Please design the small trailing wheel of a robotic mower. Its axle is an 8 mm bolt, 40 mm above the ground, in a fork with 40 mm between its legs. Two sealed 608 bearings (8 x 22 x 7 mm) carry it. A 20 mm sleeve keeps their inner rings apart, and a 3 mm spacer stands between each bearing and the fork. Measured from the axle, a nut under the fork's bridge comes as close as 42 mm. The wheel carries 40 N steadily and knocks of 200 N. It swivels on the spot whenever the mower turns, and shouldn't tear the turf. Mud, water and grass are normal. Yearly need: 40,000.

The axle's height gives an 80 mm wheel, which leaves 2 mm to the nut. The sleeve and two bearings add up to 34 mm, so that is the width, flush with the bearings.

A wide tread marks the lawn less than a narrow one. It is crowned: the edges lie 1.4 mm lower than the middle, so they don't dig in when the wheel swivels.

A solid nylon wheel would sink and cool slowly. This one has a tread 3.5 mm thick in the middle and 1.9 mm at the edges, a 3 mm web in the middle plane, and a hub round the bearings. Eight 2 mm ribs on each side brace the tread. Those on one side stand between those on the other, so the tread is held at sixteen places.

The bearing seats are 21.8 mm across for a press fit and 7 mm deep, with a small shoulder behind. The wheel is moulded in PA12. Plain PA6 is tough against knocks, but it fails these seats in the wet: soaked, it grows by about 2%, so a seat opens from 21.8 to 22.2 mm and the 22 mm bearing sits loose by 0.2 mm. PA12 is tough too, and grows by only about 0.3%: the seat stays below 21.9 mm, and still grips by 0.1 mm. The model has the finished sizes; the mould is cut larger, for the shrinkage of PA12. Two mould plates meet on the crown, with no slides.

CAD program (CadQuery, mm):

```python
"""Caster wheel, moulded in PA12. The sizes are the finished part's; the mould allows for shrinkage."""

from math import radians, tan
import cadquery as cq

CASTER_D = 80
CASTER_W = 34


def slope(angle):
    return tan(radians(angle))


def drafted(x0, x1, y, wide, narrow, draft=1):
    """A prism that has the outline at the height 'wide' and tapers toward the height 'narrow'."""
    inset = abs(wide - narrow) * slope(draft)
    return (
        cq.Workplane("XY", origin=((x0 + x1) / 2, 0, wide))
        .rect(x1 - x0, 2 * y)
        .workplane(offset=narrow - wide)
        .rect(x1 - x0 - 2 * inset, 2 * (y - inset))
        .loft(ruled=True)
    )


r, half = CASTER_D / 2, CASTER_W / 2
wheel = (
    cq.Workplane("XZ")
    .moveTo(r, 0)
    .spline([(r - 1.4, half)], tangents=[(-0.02, 1), (-0.2, 1)], includeCurrent=True)
    .polyline(
        [
            (r - 3.3, half),
            (r - 3.5, 1.5),
            (13.9, 1.5),
            (13.7, half),
            (11.4, half),
            (10.9, half - 0.5),
            (10.9, half - 7),
            (10.45, half - 7),
            (10.25, 0),
        ],
        includeCurrent=True,
    )
    .close()
    .revolve(360, (0, 0, 0), (0, 1, 0))
    .mirror("XY", union=True)
)

upper = drafted(13, r - 2.6, 1, 1, half - 4)
lower = upper.mirror("XY")
for k in range(8):
    wheel = wheel.union(upper.rotate((0, 0, 0), (0, 0, 1), 45 * k + 22.5))
    wheel = wheel.union(lower.rotate((0, 0, 0), (0, 0, 1), 45 * k))

result = wheel
```
